This is the face of a toy beetle: two big eyes joined by a bar, which should look like metal. We need 200,000 a year.

Measure from the wall it mounts on, midway between the eyes. Two 2.6 × 12 screws come through that 2.1 mm wall from behind at x ±9.5. A domed face shell lies between, reaching 11 mm forward, with openings at the screws that narrow from 6.4 mm at the wall to 6 mm in front, and 56.4 mm round ones for the eyes at x ±52. Lenses 24.8 mm across are cemented in from behind, their front faces 15 mm ahead of the wall, each with a lamp behind it. They should look deep-set. The toy weighs up to 1.8 kg and will walk into furniture at 0.2 m/s.

Both eyes and the bar are one ABS moulding, so the lenses keep their spacing and only two screws are needed. ABS takes silver paint well, which gives the look of metal.

The eyes are 56 mm across, which leaves 0.2 mm all round in the face shell, and 29 mm long. Each front opens 32 mm wide and narrows like a funnel to 23 mm. That leaves a 1 mm ledge in front of the 25 mm lens seat: cement goes on out of sight, and the lens can't drop out forward.

The bar starts 11 mm ahead of the wall, where the face ends, and flares into both eyes. It is hollow behind, with 1.8 mm walls like the eyes', because a solid bar would sink on the painted side. Two posts run back from it through the face's openings to the wall, with pilot holes 22.5 mm deep. The screws reach only 9.9 mm into them, but holes 18 mm deep would end 6.5 mm short of the painted front and leave a solid lump 6 mm across at the root of each post, which would sink and show under the silver. At 22.5 mm they leave 2 mm in front of them, and the thickest spot at the root is about 2.6 mm.

The rims round the eyes' fronts would sink too if the hollow behind them stopped 24.7 mm ahead of the wall, for that would leave a solid ring 4 mm thick. So it is carried on to 26.5 mm, with 1.8 mm walls on both sides of it, which brings the ring down to about 2.5 mm. Posts and rims are still some 1.4 times as thick as the walls, so the first mouldings must be painted and looked at for faint sinks there.

CAD program (CadQuery, mm):

```python
"""Eye bar."""

import math
import cadquery as cq

WALL = 1.8  # of shells and cases
DRAFT = 1.0
PILOT = 2.1
BOSS = 5.8
EYE_X = 52
EYE_R = 28


def lean(height, draft=DRAFT):
    return abs(height) * math.tan(math.radians(draft))


def profile(rows):
    """Fine rows on a curve that passes through the given ones and never overshoots them."""
    steps = [math.hypot(b[0] - a[0], max(abs(v - u) for u, v in zip(a[1:3], b[1:3]))) for a, b in zip(rows, rows[1:])]
    rates = [[(v - u) / h for u, v in zip(a, b)] for a, b, h in zip(rows, rows[1:], steps)]
    slopes = [rates[0], *([2 * p * q / (p + q) if p * q > 0 else 0 for p, q in zip(a, b)] for a, b in zip(rates, rates[1:])), rates[-1]]
    fine = []
    for k, h in enumerate(steps):
        for t in (i / 24 for i in range(24)):
            fine.append([
                (1 + 2 * t) * (1 - t) ** 2 * a + t * (1 - t) ** 2 * h * p + t * t * (3 - 2 * t) * b + t * t * (t - 1) * h * q
                for a, b, p, q in zip(rows[k], rows[k + 1], slopes[k], slopes[k + 1])
            ])
    return [*fine, list(rows[-1])]


def lengths(points):
    """The length of the way along the points, up to each of them."""
    run = [0]
    for a, b in zip(points, points[1:]):
        run.append(run[-1] + math.dist(a, b))
    return run


def between(keys, rows, key):
    k = max((i for i in range(len(keys) - 1) if keys[i] <= key), default=0)
    t = (key - keys[k]) / (keys[k + 1] - keys[k])
    return [a + (b - a) * t for a, b in zip(rows[k], rows[k + 1])]


def arch(y, half, high, n, base):
    """The section at y: half a superellipse on the base line, whose feet lean in by the draft."""
    draft = min(lean(high, 2.5), 0.3 * half)
    turns = [k * math.pi / 200 for k in range(201)]
    rise = [abs(math.sin(t)) ** (2 / n) if 0 < k < 200 else 0 for k, t in enumerate(turns)]
    fine = [((half - draft * r * (1 - r)) * math.copysign(abs(math.cos(t)) ** (2 / n), math.cos(t)), y, base + high * r) for t, r in zip(turns, rise)]
    run = lengths(fine)
    points = [cq.Vector(*between(run, fine, run[-1] * k / 14)) for k in range(15)]
    tangents = [cq.Vector(-draft, 0, up * high).normalized() * (run[-1] / 14) for up in (1, -1)]
    skin = cq.Edge.makeSpline(points, tangents=tangents, parameters=list(range(15)), scale=False)
    return cq.Wire.assembleEdges([skin, cq.Edge.makeLine(points[-1], points[0])])


def hull(rows, wall=0.0, step=9):
    """The solid under a skin that is lofted through the rows, above the base.
    With wall: the room inside it, which runs past the base and past the ends."""
    fine, past = profile(rows), wall / 2
    y0, y1 = rows[0][0] - past, rows[-1][0] + past
    if wall:
        inner = []
        for a, r, b in zip(fine[:1] + fine, fine, fine[1:] + fine[-1:]):
            slopes = [(b[i] - a[i]) / (b[0] - a[0]) for i in (1, 2)]
            along = wall * math.sin(math.atan(sum(slopes) / 2))
            inner.append([r[0] + along, *(r[i] + m * along - wall * math.hypot(1, m) for i, m in zip((1, 2), slopes)), r[3]])
        fine = inner
    keys = [r[0] for r in fine]
    dense = [between(keys, fine, y0 + (y1 - y0) * i / 120) for i in range(121)]
    run = lengths([r[:3] for r in dense])
    count = max(round(run[-1] / step), 6)
    sections = []
    for i in range(count + 1):
        y, half, high, n = between(run, dense, run[-1] * i / count)
        sections.append(arch(y, half, high + past, n, -past))
    return cq.Workplane(obj=cq.Solid.makeLoft(sections))


EYE_SCREWS = [(9.5, 0), (-9.5, 0)]
EYE_LONG, EYE_OPEN, LENS_Z, LENS_D = 29, 16, 15, 25
BAR = [  # place along the bar, half width, height, exponent of the superellipse
    (-34.5, 19, 25.5, 2.5),
    (-28, 15, 24.8, 2.6),
    (-19, 12.6, 24.5, 2.7),
    (19, 12.6, 24.5, 2.7),
    (28, 15, 24.8, 2.6),
    (34.5, 19, 25.5, 2.5),
]
BAR_BACK = 11


def eye_ball(x):
    """z points forward from the wall that the bar mounts on."""
    r = EYE_R
    return (
        cq.Workplane("XZ")
        .moveTo(0, 0)
        .lineTo(r, 0)
        .lineTo(r - 0.2, BAR_BACK + 0.1)
        .lineTo(r - 0.6, BAR_BACK + 0.4)
        .threePointArc((r - 3.1, 20.4), (EYE_OPEN + 1.8, EYE_LONG))
        .lineTo(EYE_OPEN, EYE_LONG)
        .lineTo(LENS_D / 2 - 1, LENS_Z + 1.4)
        .lineTo(0, LENS_Z + 1.4)
        .close()
        .revolve(360, (0, 0, 0), (0, 1, 0))
        .translate((x, 0, 0))
    )


def eye_room(wall, x):
    r, rim, seat = EYE_R - wall, EYE_LONG - 2.5, LENS_D / 2 + wall * 0.8  # the hollow runs far into the rim, which would sink if it were solid
    return (
        cq.Workplane("XZ")
        .moveTo(0, -1)
        .lineTo(r, -1)
        .lineTo(r - 0.4, 10.5)
        .threePointArc((r - 2.8, 19.6 - wall * 0.4), (EYE_OPEN + 2, rim))
        .lineTo(EYE_OPEN + 1, rim)
        .lineTo(seat + 0.1, LENS_Z + 2.6)
        .lineTo(seat, LENS_Z + 1.2 - wall * 2)
        .lineTo(0, LENS_Z + 1.2 - wall * 2)
        .close()
        .revolve(360, (0, 0, 0), (0, 1, 0))
        .translate((x, 0, 0))
    )


def eye_bridge(wall):
    """The bar that flares into both eyes."""
    reach = BAR[-1][0] + 1 - 3 * bool(wall)
    z0 = -1 if wall else BAR_BACK
    block = cq.Workplane("XY", origin=(0, 0, z0)).box(2 * reach, 60, EYE_LONG - z0, centered=(True, True, False))
    return hull(BAR, wall, step=4).rotate((0, 0, 0), (0, 0, 1), 90).intersect(block)


def pilot(d, depth):
    """The drafted hole in which a tapping screw cuts its thread, with a lead-in at its mouth."""
    r = d / 2 + 0.04
    return (
        cq.Workplane("XZ")
        .moveTo(0, -0.3)
        .lineTo(r + 0.3, -0.3)
        .lineTo(r + 0.3, 0)
        .lineTo(r, 0.4)
        .lineTo(r - lean(depth, 0.6), depth)
        .lineTo(0, depth)
        .close()
        .revolve(360, (0, 0, 0), (0, 1, 0))
    )


bar = eye_ball(EYE_X).union(eye_ball(-EYE_X)).union(eye_bridge(0))
bar = bar.cut(eye_room(WALL, EYE_X)).cut(eye_room(WALL, -EYE_X)).cut(eye_bridge(WALL))

posts = cq.Workplane("XY").pushPoints(EYE_SCREWS).circle((BOSS - 0.4) / 2).extrude(BAR[2][2] - 1, taper=-DRAFT)
bar = bar.union(posts)
for x, y in EYE_SCREWS:
    bar = bar.cut(pilot(PILOT, BAR[2][2] - 2).translate((x, y, 0)))  # almost to the painted front, so that no solid lump sinks there

eyes = cq.Workplane("XY", origin=(0, 0, -1)).pushPoints([(EYE_X, 0), (-EYE_X, 0)])
bar = bar.cut(eyes.circle(LENS_D / 2 - 1).extrude(EYE_LONG + 1))
seats = cq.Workplane("XY", origin=(0, 0, -1)).pushPoints([(EYE_X, 0), (-EYE_X, 0)])
bar = bar.cut(seats.circle(LENS_D / 2).extrude(LENS_Z + 1))

result = bar
```
